This is the fixed base of a 300 kg platform scale. It stands on four feet and carries the load cell. Datum: centre of its top face; x across, y forward, z up, in mm. The floor is at z -60.
- Feet: M12 x 1.75 studs at (±176, ±224); underside there no lower than -36.
- Cell: flat seat 60 x 48 at z 2, centred on (0, -65); M8 screws from below at x ±19, y -51 and -79.
- Overload stops: M8 threads at (±143.9, ±188.3) and (0, 65).
- Column bracket: bears upward on a face at z -18; M8 threads at (±28, -198) and (±28, -238).
- Cable: an 18.4 mm plug passes at (0, -220); M4 clip screw at (16, -140).
- A 15 mm bubble level is stuck on top at (-22, -218).
- A moving frame hangs above, from z 20.
- Loads: 4,415 N at the centre, 65 mm ahead of the seat. With the stops still clear, also 2,943 N (300 kg) anywhere from 110 mm behind the centre to 100 mm ahead of it, or 834 N (85 kg) over a foot.
- Damp markets; 20,000 a year.

The central load stands 65 mm ahead of the seat, so the seat takes 4,415 x 0.065 = 287 Nm as well as the force. With 300 kg 100 mm ahead of the centre it takes more: 2,943 x 0.165 = 486 Nm. The hub bends most just ahead of the seat: under the central load the two front feet push up with 2,207 N, 289 mm away, which makes 638 Nm. I make the frame an X with an arm to each foot, and ribs open underneath. It is 48 mm deep at the hub, where the moment is, and 34 mm at the feet. The hub's deck, two walls and three long ribs have a section modulus of about 9,900 mm³, so 638 Nm puts about 64 MPa on the ribs' tips; A380 yields at about 160 MPa.

With fourteen threads and a seat to carry, 20,000 a year justify a die-casting in A380: 4 mm walls, ribs 3.3 mm at their tips under the hub (4 mm at the arms' ends and 4.9 mm under the spine, where they are shallower), 1.5 degrees of draft. The seat stands 2 mm proud so that it can be milled. Foot threads run the full 34 mm; the stops get 18 mm.

Zigzag ribs beside the hub resist twist from a corner load. Where the arms' ribs fork, the rear corners have 8 mm radii, and 6 mm cores from the deck take out the thick metal. A spine runs back to the bracket, stepped to 18 mm so that the bracket lies beneath it. A 20.5 mm hole passes the plug.

The model, in CadQuery:

```python
"""Lower frame."""

import math
import cadquery as cq

PAN_L = 520
FOOT_X = 176
FOOT_Y = 224
STUD_D = 12
STUD_PITCH = 1.75
CELL_W = 60
CELL_Z = 65
CELL_SCREW_X = 19
CELL_SCREW_YS = (51, 79)
SEAT_Y = sum(CELL_SCREW_YS) / 2
SEAT_T = 6
SPACER_L = 48
SPACER_T = 3
M8_CLEAR = 9
CAST_DRAFT, CAST_WALL, RIB_TIP, POCKET_R = 1.5, 4, 3.3, 2
HUB_X, HUB_Y, WAIST_R, ARM_ANGLE, ARM_SPREAD, ARM_END_R = 76, 116, 60, 48, 4.5, 21
RIB_X, RIB_Y, END_RIB_Y, BOSS_D = 37, 36, 96, 17
LOWER_Z, LOWER_H, FOOT_BOSS_R = 60, 34, 9.5
HUB_H, BELLY_RS = 48, (130, 260)  # the lower frame deepens toward its hub
SPINE_W, SPINE_END, SPINE_H, SPINE_STEP = 98, -250, 18, -180
FORK_AT = (40, -70)
FORK_R = 8
FORK_CORES, FORK_CORE_D, FORK_CORE_DEPTH = ((39.5, -69), (RIB_X, 66.5)), 6, 19  # they core the lower frame's forks from the deck
STOP_REACH = 48
STOP_BOSS_H = 18
CLIP_AT = (16, -140)
CLIP_THREAD = 9
CABLE_WAY_Y = -220
BRACKET_SCREWS = [(x, y) for x in (-28, 28) for y in (-238, -198)]
CABLE_HOLE = 20
FEET = [(i * FOOT_X, j * FOOT_Y) for i in (-1, 1) for j in (-1, 1)]
STOP_X = FOOT_X - STOP_REACH * math.cos(math.radians(ARM_ANGLE))
STOP_Y = FOOT_Y - STOP_REACH * math.sin(math.radians(ARM_ANGLE))
STOPS = [(i * STOP_X, j * STOP_Y) for i in (-1, 1) for j in (-1, 1)]
LIVE_SCREWS = [(x, y) for x in (-CELL_SCREW_X, CELL_SCREW_X) for y in CELL_SCREW_YS]
FIXED_SCREWS = [(x, -y) for x, y in LIVE_SCREWS]
LOWER_SEAT = CELL_Z - SPACER_T - LOWER_Z


def slope(degrees):
    return math.tan(math.radians(degrees))


def posts(points, z, d, h, draft):
    """Round bosses or core pins of diameter d at level z, which taper over the height h (downward if negative)."""
    r = d / 2 - abs(h) * slope(draft)
    post = cq.Solid.makeCone(d / 2, r, abs(h), cq.Vector(0, 0, z), cq.Vector(0, 0, math.copysign(1, h)))
    return cq.Workplane().pushPoints(points).eachpoint(lambda loc: post.moved(loc))


def holes(points, z, d, depth):
    """Plain holes from level z downward."""
    return cq.Workplane(origin=(0, 0, z)).pushPoints(points).circle(d / 2).extrude(-depth)


def x_plan(inset=0):
    """The outline of the frame's X, with the spine that carries the bracket."""
    r = ARM_END_R - inset
    angles = [math.radians(ARM_ANGLE + a) for a in (ARM_SPREAD - 90, 0, 90 - ARM_SPREAD)]
    right, tip, left = [(FOOT_X + r * math.cos(a), FOOT_Y + r * math.sin(a)) for a in angles]
    x, y = HUB_X - inset, HUB_Y - inset
    side = (x, right[1] - (right[0] - x) * slope(ARM_ANGLE + ARM_SPREAD))
    top = (left[0] - (left[1] - y) / slope(ARM_ANGLE - ARM_SPREAD), y)

    outline = cq.Workplane().moveTo(side[0], -side[1])
    for i, j in ((1, 1), (-1, 1), (-1, -1), (1, -1)):
        a, b, c, d, e = [(i * px, j * py) for px, py in (side, right, tip, left, top)][:: i * j]
        outline = outline.lineTo(*a).lineTo(*b).threePointArc(c, d).lineTo(*e)

    plan = (
        cq.Sketch()
        .face(outline.close().val())
        .push([(0, SPINE_END / 2)])
        .rect(SPINE_W - 2 * inset, -SPINE_END - 2 * inset)
        .reset()
        .clean()
        .faces()
        .val()
    )
    plan = plan.fillet2D(9 - inset, [v for v in plan.Vertices() if v.Y < SPINE_END + inset + 1])
    plan = plan.fillet2D(6 + inset, [v for v in plan.Vertices() if abs(v.X) < HUB_X + 1 and HUB_X < abs(v.Y) < 160])
    plan = plan.fillet2D(WAIST_R + inset, [v for v in plan.Vertices() if abs(v.Y) < HUB_X])
    return plan.outerWire()


def on_arm(back, side=0, end=1):
    """A point of the front (1) or rear (-1) right arm, measured back from the foot."""
    c, s = math.cos(math.radians(ARM_ANGLE)), math.sin(math.radians(ARM_ANGLE))
    return FOOT_X - back * c + side * s, end * (FOOT_Y - back * s - side * c)


def x_ribs():
    """The arms' ribs, and a zigzag down each side of the hub that keeps it from twisting under a corner load."""
    root = (FOOT_X - RIB_X) / math.cos(math.radians(ARM_ANGLE))
    lines = []
    for end in (-1, 1):
        zigzag = [(RIB_X, 0), (HUB_X + 2, end * RIB_Y), on_arm(root, 0, end), on_arm(0, 0, end)]
        lines += [((0, end * END_RIB_Y), (RIB_X, end * END_RIB_Y)), *zip(zigzag, zigzag[1:])]
        lines += [(on_arm(back, -35, end), on_arm(back, 35, end)) for back in (STOP_REACH, 125)]
    return lines


def twins(point):
    return [(side * point[0], point[1]) for side in (-1, 1)]


def cell_plan():
    """The faces between the ribs, in plan."""
    x, y = BRACKET_SCREWS[-1]
    spine = [((0, RIB_Y), (0, y)), ((RIB_X, HUB_Y), (RIB_X, -END_RIB_Y)), ((RIB_X, -END_RIB_Y), (x, SPINE_END)), ((0, y), (SPINE_W / 2, y))]
    brace = [((0, RIB_Y), (RIB_X, FOOT_Y - (FOOT_X - RIB_X) * slope(ARM_ANGLE)))]  # leads each front arm's rib past the middle stop into the centre rib
    cross = [((0, y), (RIB_X, y)) for y in (-SEAT_Y, -RIB_Y, 0, RIB_Y)]

    cells = cq.Sketch().face(x_plan(CAST_WALL))
    for a, b in x_ribs() + spine + brace + cross:
        angle = math.degrees(math.atan2(b[1] - a[1], b[0] - a[0]))
        for side in (1, -1):  # mirrored to the left
            middle = (side * (a[0] + b[0]) / 2, (a[1] + b[1]) / 2)
            cells = cells.push([middle]).rect(math.dist(a, b), RIB_TIP, angle=side * angle, mode="s")
    cells = (
        cells.push(STOPS + BRACKET_SCREWS)
        .circle(BOSS_D / 2, mode="s")
        .push(FEET)
        .circle(ARM_END_R - 1, mode="s")
        .reset()
        .clean()
    )

    faces = []
    for face in cells.faces().vals():
        forks = [v for v in face.Vertices() if any(math.dist((v.X, v.Y), twin) < 2 for twin in twins(FORK_AT))]
        faces.append(face.fillet2D(FORK_R, forks) if forks else face)
    return faces


def pockets(faces, z, depth, floor=0.8):
    """The hollows between ribs: from the ribs' tips at level z up, with draft and round corners."""
    hollows = []
    for face in faces:
        wire = face.outerWire().offset2D(-POCKET_R)[0].offset2D(POCKET_R)[0]
        hollow = (
            cq.Workplane(obj=wire.translate(cq.Vector(0, 0, z)))
            .toPending()
            .extrude(depth, taper=CAST_DRAFT)
            .faces(">Z")
            .edges()
            .fillet(floor)
        )
        hollows += hollow.solids().vals()
    return cq.Workplane().newObject(hollows)


def arm_cups(depth, boss):
    """The hollows in the arms' ends; a boss of that radius stands in each."""
    r, lean = ARM_END_R - CAST_WALL, (depth - CAST_WALL) * slope(CAST_DRAFT)
    cup = (
        cq.Workplane("XZ")
        .polyline([(boss, -depth), (r, -depth), (r - lean, -CAST_WALL), (boss + lean, -CAST_WALL)])
        .close()
        .revolve(360, (0, 0, 0), (0, 1, 0))
        .faces(">Z")
        .edges()
        .fillet(1.5)
        .solids()
        .val()
    )
    return cq.Workplane().pushPoints(FEET).eachpoint(lambda loc: cup.moved(loc))


def lower_casting():
    belly = (
        cq.Workplane("XZ")
        .polyline([(0, 0), (0, -HUB_H), (BELLY_RS[0], -HUB_H), (BELLY_RS[1], -LOWER_H), (PAN_L, -LOWER_H), (PAN_L, 0)])
        .close()
        .revolve(360, (0, 0, 0), (0, 1, 0))
    )
    seat = (
        cq.Workplane(origin=(0, -SEAT_Y, 0))
        .sketch()
        .rect(CELL_W + 6, SPACER_L + 6)
        .vertices()
        .fillet(5)
        .finalize()
        .extrude(LOWER_SEAT, taper=10)
    )
    # the step in which the bracket's tongue lies
    step = (
        cq.Workplane("YZ")
        .polyline([(SPINE_END - 1, -SPINE_H), (SPINE_END - 1, -HUB_H), (SPINE_STEP + 36, -HUB_H), (SPINE_STEP, -SPINE_H)])
        .close()
        .extrude(SPINE_W / 2 + 1, both=True)
    )
    frame = (
        cq.Workplane(obj=x_plan())
        .toPending()
        .extrude(-HUB_H, taper=CAST_DRAFT)
        .intersect(belly)
        .union(seat)
        .cut(step)
        .cut(pockets(cell_plan(), -HUB_H, HUB_H - CAST_WALL))
        .cut(arm_cups(LOWER_H, FOOT_BOSS_R))
        .cut(posts(STOPS, -HUB_H, 12, HUB_H - STOP_BOSS_H, 3))
        .union(posts([(0, SEAT_Y)], -1, BOSS_D + 1, 1 - STOP_BOSS_H, 3))
        .union(posts([CLIP_AT], -1, 10, -8, 3))
        .cut(posts([(0, CABLE_WAY_Y)], -CAST_WALL, CABLE_HOLE + 0.5, CAST_WALL, 3))
    )
    for core in FORK_CORES:
        frame = frame.cut(posts(twins(core), 0, FORK_CORE_D, -FORK_CORE_DEPTH, 2))
    return frame


LOWER_TAPS = [(STUD_D, STUD_PITCH, LOWER_H, FEET), (8, 1.25, STOP_BOSS_H, STOPS + [(0, SEAT_Y)] + BRACKET_SCREWS), (4, 0.7, CLIP_THREAD, [CLIP_AT])]  # size, pitch, length, places

frame = lower_casting().cut(holes(FIXED_SCREWS, LOWER_SEAT, M8_CLEAR, SEAT_T))
for d, _, depth, points in LOWER_TAPS:
    frame = frame.cut(holes(points, 0, d, depth))

result = frame
```
